- Seals the foot of a UV-C lamp and its hole in a steel flange, and steadies the lamp.
- Datum: the flange's top, z = 0, on the lamp's axis. The hole is 14.5 mm wide.
- A ceramic socket, 19 mm across and 7 mm high, has a 14 mm threaded neck that goes down through the hole. A nut below pulls it toward the flange.
- The lamp's ceramic base is 19 mm across and 28 mm long, and stands on the socket. Below it are four pins, 7.5 mm long. The socket's pin holes have funnels about 1.4 mm deep.
- The user lowers the lamp from above without seeing the pins, and turns it until they drop in.
- When a lamp is drawn, the seal must stay in place.
- Reflector walls come no nearer than 14 mm to the axis. No glass may be shaded.
- Full UV-C, warmth, water running down. 2,400 a year.

The lamp has to turn freely while its pins search, yet end up sealed. So the bore is 20 mm for most of its length and narrows to 18 mm only near the bottom. The grip holds just the last 4 mm of the 19 mm base. When the base meets the narrowing, the pins are already at least 2 mm into the socket, past their funnels.

A 1.2 mm foot reaches in under the socket. The nut clamps it, squeezed by 0.2 mm, which seals the flange's hole and keeps the boot down when a lamp is pulled.

The outside is 26 mm, inside the reflector's room. The height of 34 mm ends 2 mm below the top of the ceramic, so no glass is covered. The mouth flares to 23 mm and guides the lamp in.

Silicone stands UV-C and heat. The bore only widens upward, so a plain core draws out of the mould.

The model, in OpenSCAD:

```openscad
// Lower boot. Its foot is clamped under the socket and seals the flange's hole; it grips only the last few millimetres of the lamp's base.

$fn = 96;

NECK_Z = 582;
FLANGE_T = 6;
FLANGE_Z = NECK_Z + FLANGE_T;
LAMP_SOCKET_H = 7;
LAMP_SOCKET_NECK = 14;
BOOT_D = 26;
LOWER_BOOT_L = 34;
BOOT_FOOT = 1.2;  // the lower boot's foot is clamped under the socket
BOOT_SQUEEZE = 0.2;
BOOT_BORE = 20;
BOOT_SEAL = 18;
BOOT_SEAL_L = 4;
LAMP_SOCKET_Z = FLANGE_Z + BOOT_FOOT - BOOT_SQUEEZE;
LAMP_Z = LAMP_SOCKET_Z + LAMP_SOCKET_H;

r = BOOT_D / 2;
bore = BOOT_BORE / 2;
grip = BOOT_SEAL / 2;
hole = (LAMP_SOCKET_NECK + 0.5) / 2;
seal = LAMP_Z - FLANGE_Z + BOOT_SEAL_L;

module boot() {
    rotate_extrude()
        polygon([
            [hole, 0],
            [r, 0],
            [r, LOWER_BOOT_L],
            [bore + 1.5, LOWER_BOOT_L],
            [bore, LOWER_BOOT_L - 3],
            [bore, seal + 3],
            [grip, seal],
            [grip, BOOT_FOOT],
            [hole, BOOT_FOOT]
        ]);
}

boot();
```
